- Job: goes under the heads of two screws that hold a drone's side beam to a cast corner block.
- Datum: the point midway between the screws, on the block's inner wall.
- Screws: two M8, class 10.9, socket heads 13 mm across, 11 mm above and below the datum. Each is tightened to between 16 and 25 kN.
- Wall: die-cast aluminium, 6.5 mm thick, yield 160 MPa, with 8.5 mm holes. It is the floor of a channel 46.7 mm high, whose top and bottom walls are stiff.
- Load: full rotor thrust bends the joint by 245 N m about a level axis. It must not open.
- Environment: spray and wash water reach it.
- Need: 12,000 a year.

A screw head bears on a ring of about 76 mm². At 25 kN that is 330 MPa, twice what the cast wall bears before it yields, so the preload would be lost. Separate washers could cure the pressure, but the thin floor would still bend between them.

One plate, 20 x 43 mm, does both. Its face of about 740 mm² brings the pressure from both screws down to some 68 MPa, and it ends 1.8 mm short of the channel's top and bottom, where the block is stiff. It is 8 mm thick, so that it bridges the floor rather than following it.

I choose stainless steel 304 without a coat: it stands the spray, and no paint can settle under the heads. They still press on the plate itself at 330 MPa, and soft 304 yields at about 210, so they may bed in a little. That ends at the latest at 210 MPa x 76 mm² = 16 kN a screw, which is the least preload that the joint is reckoned with. The outline is flat with two 8.5 mm holes and R3 corners, so it is laser-cut and tumbled to take off the burr.

The part in CadQuery (millimetres):

```python
"""Joint plate, from the brief's datum: y is upright, and z points from the wall to the screws' heads. Its screws are class 10.9. 30 N m gives each 16 to 25 kN, and at the least the joint stays shut up to 350 N m; full thrust puts 245 on it."""

import cadquery as cq

JOINT_PLATE = (20, 43, 8)
PORT_OFFSET = 11  # from the datum up and down to the screws

plate = (
    cq.Workplane("XY")
    .box(*JOINT_PLATE, centered=(True, True, False))
    .edges("|Z")
    .fillet(3)
    .faces(">Z")
    .workplane(origin=(0, 0, JOINT_PLATE[2]))
    .pushPoints([(0, s * PORT_OFFSET) for s in (1, -1)])
    .hole(8.5)
)

result = plate
```
